Behind this panel lie a chiller's circuit boards, and it carries the controls. Datum: bench level on the centre line, at the outer face; x across, z up, mm.

- Side panels leave a gap 160.8 wide.
- Top rail: z 510.5 to 512, slots 21 × 1.6 at x ±69.6, 12 behind the face. The cover's skirt hangs in front down to z 506.
- Shelf apron: 84 wide, seat 12.5 behind the face, M4 threads at x ±30, z 319.
- Grille below, removed first: upper edge z 326.6. Its two tabs, 20 wide at x ±69.6, rise 12 behind the face. It should hide this panel's screws.
- Air duct behind the grille: top z 306.5, front end 2 behind the face.
- Control unit: needs an opening 141 × 91 centred at z 430.5. Two stiff straps behind hold it, with M4 fixings at x ±60, z 373.5 and 487.5.
- Service staff remove the panel from the front.
- The boards carry 230 V, so the panel must be earthed. The shelf is.
- 2,000 a year; visible.

The panel should come off from the front yet show no screws, so both its ends are folded. It is 1 mm DC01 steel, laser-cut, bent and powder coated.

The top folds in and up into two tabs that reach z 515 mm, 3 mm above the rail. Lowered by 5.5 mm, they come free below it. They still stand 3.5 mm above the skirt's edge then, and the foot is only 1 mm above the air duct. So the panel is drawn 12 mm forward, which brings the foot clear of the duct, and lowered by 5.5 mm again; the tabs then pass 2 mm below the skirt. The fold itself lies at 509.5 mm, behind the cover's skirt.

The bottom folds in and down to a foot 84 mm wide that lies on the apron. Its two 4.5 mm screw holes are at z 319 mm, below the grille's upper edge and so behind it. Toothed washers under the screws' heads cut through the powder coat and earth the panel to the shelf. Beside the foot the fold is only 6 mm deep, because the grille's tabs rise 12 mm behind the face.

The opening leaves strips of just 9 mm at its sides. The control unit's straps run upright across it and are nutted to four flush studs, 11.5 mm above and below the opening, so they stiffen the panel where it is weakest.

The model, in CadQuery:

```python
"""Front panel. The door of the electrics: two tabs hook into the front rail, and its foot is screwed to the shelf's apron.
Here y runs up from the bench, and z outward from the face."""

import cadquery as cq

SKIN, SEAM = 1, 0.4  # panels; half the gap between two panels
END_W = 160
DOOR_TOP = 327
FLANGE = 21
APRON_W = 84
LIP_IN = 12
SHORT_LIP = 6
TAB_W = 20
END_TABS = END_W - 2 * SEAM - TAB_W
FRONT_LIP_Z = 509
FRONT_TAB_TOP = 515
APRON_Z = 313
APRON_SCREW_Y = 30
APRON_SCREW_Z = 319
BEZEL_Z = 430.5
WINDOW = (141, 91)
BOSS_X = 60
STRAP_STUDS = 114


def cut_back(body, width, *places):
    """Cuts a folded edge back to a short lip."""
    return body.cut(
        cq.Workplane("XY", origin=(0, 0, -SHORT_LIP)).pushPoints(places).rect(width, 2 * FLANGE).extrude(-LIP_IN)
    )


def holes(body, d, z, *places):
    return body.cut(cq.Workplane("XY", origin=(0, 0, z)).pushPoints(places).circle(d / 2).extrude(2 * SKIN, both=True))


def at_bend(edge):
    return APRON_Z + SKIN < edge.Center().y < FRONT_TAB_TOP - SKIN


def inside_bend(edge):
    return -LIP_IN < edge.Center().z < face


low, face, t = DOOR_TOP + SKIN / 2, -SKIN / 2, SKIN / 2
section = [
    (APRON_Z, -LIP_IN + t), (low - t, -LIP_IN + t), (low - t, face + t),
    (FRONT_LIP_Z + t, face + t), (FRONT_LIP_Z + t, -LIP_IN + t), (FRONT_TAB_TOP, -LIP_IN + t),
    (FRONT_TAB_TOP, -LIP_IN - t), (FRONT_LIP_Z - t, -LIP_IN - t), (FRONT_LIP_Z - t, face - t),
    (low + t, face - t), (low + t, -LIP_IN - t), (APRON_Z, -LIP_IN - t),
]
panel = cq.Workplane("YZ").polyline(section).close().extrude(END_W / 2 - SEAM, both=True)

# The inside radius is one thickness
panel = panel.edges("|X").filter(lambda e: at_bend(e) and inside_bend(e)).fillet(SKIN)
panel = panel.edges("|X").filter(lambda e: at_bend(e) and not inside_bend(e)).fillet(2 * SKIN)

panel = cut_back(panel, END_TABS - TAB_W, (0, FRONT_LIP_Z))
panel = cut_back(panel, END_W - APRON_W, (-END_W / 2, low), (END_W / 2, low))
panel = panel.cut(cq.Workplane("XY").center(0, BEZEL_Z).rect(*WINDOW).extrude(2 * SKIN, both=True))

panel = holes(panel, 4.5, -LIP_IN, *[(k * APRON_SCREW_Y, APRON_SCREW_Z) for k in (-1, 1)])  # behind the grille
panel = holes(panel, 4, 0, *[(x, BEZEL_Z + k * STRAP_STUDS / 2) for x in (-BOSS_X, BOSS_X) for k in (-1, 1)])

result = panel
```
